A snow blade is soldered up from three curved brass sheets: a middle one and two wings swept forward 17°. The seams between them, 115 mm either side of the middle, are weak in bending. We need a member low on the blade's back that carries a wing's load past its seam.

At its level the middle sheet's back is straight out to 114 mm, and each wing goes on to 185 mm. Five upright ribs, 2 mm thick, meet the sheet at 9.7 mm right of the middle and at 31 and 108 mm on both sides. Their feet rest on the member, and their toes pass down through it within 2.5 mm of the sheet. Allow 30 N on one wing's tip. There is 25 mm of free depth behind the sheet. Wet snow. 25 a year.

A flat strip set on edge to the push is stiffest for its weight, so I lay 1 mm sheet level behind the blade and let its depth do the work. It is C260 brass, like the sheets, and solders to them along its front edge. Laser cutting gives that edge the blade's plan, with both 17° corners, in one piece about 364 mm long with no joint at the seams.

Depth follows the bending: 7 mm in the middle, 12 round each seam and 3 at the tips. The worst section near the seam is at the rib 108 mm out, where a notch leaves 9.4 mm; further in, the unbroken middle sheet shares the load. At that notch 30 N at the wing's tip gives 30 x 77 = 2,300 N mm, or nearly 160 MPa with the strip taking everything, which half-hard brass bears.

Five notches, 2.1 wide and 2.5 deep, take the ribs' toes and hold the ribs in place for soldering.

The model, in FreeCAD:

```python
"""Stringer. Runs behind the cutting edge from tip to tip, and takes the wings' load across both seams.

X points forward, Y left and Z up. The origin is in the blade's middle, level with the strip's top and 24.9 mm behind the middle sheet's back there; the blade's pivot is 13 mm straight above it.
"""

import math
import FreeCAD as App
import Part
from FreeCAD import Vector

SIDE_PLAY = 0.2
TAB_PLAY = 0.1  # tabs in slots locate the pieces that are soldered
PLATE_T = 2
EYE_T = 5
PITCH_ROD_Y = -6
CHEEK_GAP = 60
BLADE_HALF, KNEE_Y, WING_SWEEP, BLADE_T = 185, 115, 17, 0.8
BLADE_FACE, BLADE_R, BLADE_CROWN = 20, 150, 28  # from the blade's pivot
KNEE_RIB_Y = 108
STRINGER_Z = -13
STRINGER_T = 1
STRINGER_DEPTHS = (7, 12, 3)
RIB_TOE = 2.5
Z = Vector(0, 0, 1)


def outline(points):
    """A face through corners (x, y) or (x, y, radius)."""
    corners, edges = [], []
    for k, point in enumerate(points):
        p = Vector(point[0], point[1], 0)
        r = point[2] if len(point) > 2 else 0
        if not r:
            corners.append((p, None, p))
            continue
        before, after = points[k - 1], points[(k + 1) % len(points)]
        a = (Vector(before[0], before[1], 0) - p).normalize()
        b = (Vector(after[0], after[1], 0) - p).normalize()
        half = math.acos(a.dot(b)) / 2
        corners.append((p + a * (r / math.tan(half)), p + (a + b).normalize() * (r / math.sin(half) - r), p + b * (r / math.tan(half))))
    for k, (start, middle, end) in enumerate(corners):
        if middle is not None:
            edges.append(Part.Arc(start, middle, end).toShape())
        following = corners[(k + 1) % len(corners)][0]
        if (following - end).Length > 1e-6:
            edges.append(Part.LineSegment(end, following).toShape())
    return Part.Face(Part.Wire(edges))


LUG_Y = EYE_T / 2 + SIDE_PLAY + PLATE_T / 2  # from the middle of the rod that tilts the blade to the middle of the rib that it is pinned to
BLADE_BACK = BLADE_FACE - BLADE_T
WING_WAY = Vector(math.cos(math.radians(90 - WING_SWEEP)), math.sin(math.radians(90 - WING_SWEEP)), 0)
WING_L = (BLADE_HALF - KNEE_Y) / WING_WAY.y
PIVOT_RIB_YS, KNEE_RIB_YS = ((CHEEK_GAP + PLATE_T) / 2, -(CHEEK_GAP + PLATE_T) / 2, PITCH_ROD_Y - LUG_Y), (KNEE_RIB_Y, -KNEE_RIB_Y)


def knee_at(z):
    """Where the backs of mouldboard and left wing meet, at the height z."""
    forward = BLADE_R + BLADE_T - math.sqrt((BLADE_R + BLADE_T) ** 2 - (BLADE_CROWN - z) ** 2)
    return Vector(BLADE_BACK + forward, KNEE_Y - forward * math.tan(math.radians(WING_SWEEP / 2)), 0)


(middle, deep, end), knee = STRINGER_DEPTHS, knee_at(STRINGER_Z)
tip = knee + WING_WAY * (WING_L - 3)
heel = tip - WING_WAY.cross(Z) * end
half = [(knee.x, knee.y), (tip.x, tip.y), (heel.x, heel.y), (knee.x - deep, KNEE_Y + 5, 20), (knee.x - deep, KNEE_RIB_Y - 8, 20), (knee.x - middle, KNEE_RIB_Y - 35, 20)]
strip = outline(half + [(x, -y, *r) for x, y, *r in half[::-1]]).extrude(Z * -STRINGER_T)

slot_l, slot_w = 2 * RIB_TOE + TAB_PLAY, PLATE_T + TAB_PLAY
slots = [Part.makeBox(slot_l, slot_w, STRINGER_T, Vector(knee.x - slot_l / 2, y - slot_w / 2, -STRINGER_T)) for y in PIVOT_RIB_YS + KNEE_RIB_YS]

result = strip.cut(slots)
Part.show(result)
```
